Every leg of a six-legged positioner is hinged to a flat plate at both ends by this part, 1,200 a year, in dry rooms. From the centre of its foot, a 4 × 36 mm pin lies 22 mm up, parallel to the plate, held by 16 mm wide caps with M2 screws 14.1 mm along and 5.5 mm across; it carries a 21 mm block with a 0.5 mm washer at each end, without play, and a leg that leans 27.7° from upright, swings up to 23° either way when the positioner shifts and tilts at once, and pushes or pulls 600 N, its own fittings reaching 17.2 mm out from the pin and 4.3 mm below. For 2.5 mm dowels the plate offers a close hole at the centre and a 2.7 mm hole 10 mm behind it, away from the lean, and M4 screws 13.5 mm either side below the pin, 6 mm proud; the next foot stands 50 mm away.

The leg's lean is the difficulty. In an upright fork the leg would swing to 50.7°, where its fittings reach 17.2 sin 50.7° + 4.3 cos 50.7° = 16.0 mm below the pin. I lean the fork by 15°, so the swing ends at 35.7° and the reach is 13.5 mm. The floor lies 14 mm below the pin, which leaves less than 0.5 mm and no room for misuse: nothing may drive a leg past this swing.

The blank is turned to 36 mm from aluminium 6061-T6, and the fork is milled with the part set at its lean. Two legs, 16 mm wide and up to 7 mm thick, stand 21.99 mm apart, 0.01 mm less than block and washers, so they grip without play.

The leaning floor thins to 2.7 mm at one edge. Under the legs, the M4 holes can still be 8.4 mm deep. The centre dowel fixes the place, and the second, loose in the plate, lets the yoke go on one way only.

Two of the M2 cap screws' holes run on as vents to the rim. The part is nickel plated.

CAD program (FreeCAD, mm):

```python
"""Foot yoke."""

import math
import FreeCAD as App
import Part
from FreeCAD import Vector

CORE = {2: 1.6, 2.5: 2.05, 3: 2.5, 4: 3.3, 6: 5, 8: 6.8}
LEAD_IN = 0.3
PIN_D = 4
BLOCK_W = 21
THRUST_T = 0.5
THRUST_PRELOAD = 0.01
FORK_GAP, LEG_W, CLAMP_GAP = BLOCK_W + 2 * THRUST_T - THRUST_PRELOAD, 16, 0.1
CAP_SCREW, CAP_THREAD, CAP_DRILL = (14.1, 5.5), 5, 6.2
FOOT_D, FOOT_PIN_H, FOOT_LEAN, FOOT_FLOOR = 36, 22, 15, 14
FOOT_SCREWS, FOOT_THREAD, FOOT_DRILL = 27, 7.2, 8.4
DOWEL_D = 2.5
DOWEL_SEAT_D = 2.48
CLOCK_AT = (10, 0)
CLOCK_SEAT = (6, 7)
VENT_D, FOOT_VENT = 2, 15
UP = Vector(0, 0, 1)
DOWN = Vector(0, 0, -1)

FORK = App.Placement(Vector(0, 0, FOOT_PIN_H), App.Rotation(Vector(0, 1, 0), -FOOT_LEAN))  # in a foot yoke
FOOT_SCREW_SPOTS = [(0, FOOT_SCREWS / 2), (0, -FOOT_SCREWS / 2)]
FOOT_VENT_SPOTS = [(CAP_SCREW[1], side * CAP_SCREW[0]) for side in (1, -1)]


def lead_in(d, at, size=LEAD_IN):
    return Part.makeCone(d / 2 + size, d / 2 - 0.4, size + 0.4, at, UP)


def bore(d, depth, at, way):
    return Part.makeCylinder(d / 2, depth, at, way)


def tapped(d, thread, drilled, at, way):
    return [bore(d, thread, at, way), bore(CORE[d], drilled, at, way)]


def block(x, y, z, height):
    """A box between two x and two y, from z up."""
    return Part.makeBox(x[1] - x[0], y[1] - y[0], height, Vector(x[0], y[0], z))


def fork_seats():
    """The half-round pin seats of a fork with its legs on y, the lead-ins for the thrust washers, and the tapped holes for the caps."""
    length = FOOT_D + 2
    tools = [Part.makeCylinder(PIN_D / 2, length, Vector(0, -length / 2, 0), Vector(0, 1, 0))]
    size = LEAD_IN * math.sqrt(2)
    for side in (1, -1):
        edge = Part.makeBox(LEG_W + 2, size, size, Vector(-LEG_W / 2 - 1, -size / 2, -size / 2))
        edge.rotate(Vector(0, 0, 0), Vector(1, 0, 0), 45)
        edge.translate(Vector(0, side * FORK_GAP / 2, -CLAMP_GAP))
        tools.append(edge)
    for side in (1, -1):
        at = Vector(-CAP_SCREW[1], side * CAP_SCREW[0], -CLAMP_GAP)
        tools += tapped(2, CAP_THREAD, CAP_DRILL, at, DOWN)
    for x, y in FOOT_VENT_SPOTS:  # two cap screws' holes run on as vents, and open in the rim
        tools.append(bore(2, CAP_THREAD, Vector(x, y, -CLAMP_GAP), DOWN))
        tools.append(bore(CORE[2], FOOT_VENT, Vector(x, y, 0), DOWN))
        tools.append(bore(VENT_D, FOOT_PIN_H, Vector(x, y, -FOOT_VENT), DOWN))
    return tools


yoke = Part.makeCylinder(FOOT_D / 2, FOOT_PIN_H + 4)

wide = (-FOOT_D, FOOT_D)
fork_tools = [
    block(wide, wide, -CLAMP_GAP, FOOT_PIN_H),
    block((-FOOT_D, -LEG_W / 2), wide, -FOOT_FLOOR, FOOT_PIN_H),
    block((LEG_W / 2, FOOT_D), wide, -FOOT_FLOOR, FOOT_PIN_H),
    block((-LEG_W / 2, LEG_W / 2), (-FORK_GAP / 2, FORK_GAP / 2), -FOOT_FLOOR, FOOT_PIN_H),
]
for tool in fork_tools:
    yoke = yoke.cut(tool.transformed(FORK.toMatrix()))
yoke = yoke.removeSplitter()

for tool in fork_seats():
    yoke = yoke.cut(tool.transformed(FORK.toMatrix()))

foot_tools = []
for x, y in FOOT_SCREW_SPOTS:
    foot_tools += tapped(4, FOOT_THREAD, FOOT_DRILL, Vector(x, y, 0), UP)
center = Vector(0, 0, 0)
foot_tools += [bore(DOWEL_SEAT_D, FOOT_PIN_H, center, UP), lead_in(DOWEL_D, center)]
clock = Vector(*CLOCK_AT, 0)
foot_tools += [
    bore(DOWEL_SEAT_D, CLOCK_SEAT[0], clock, UP),
    bore(DOWEL_D - 0.1, CLOCK_SEAT[1], clock, UP),
    lead_in(DOWEL_D, clock),
]
for tool in foot_tools:
    yoke = yoke.cut(tool)

result = yoke.removeSplitter()
Part.show(result)
```
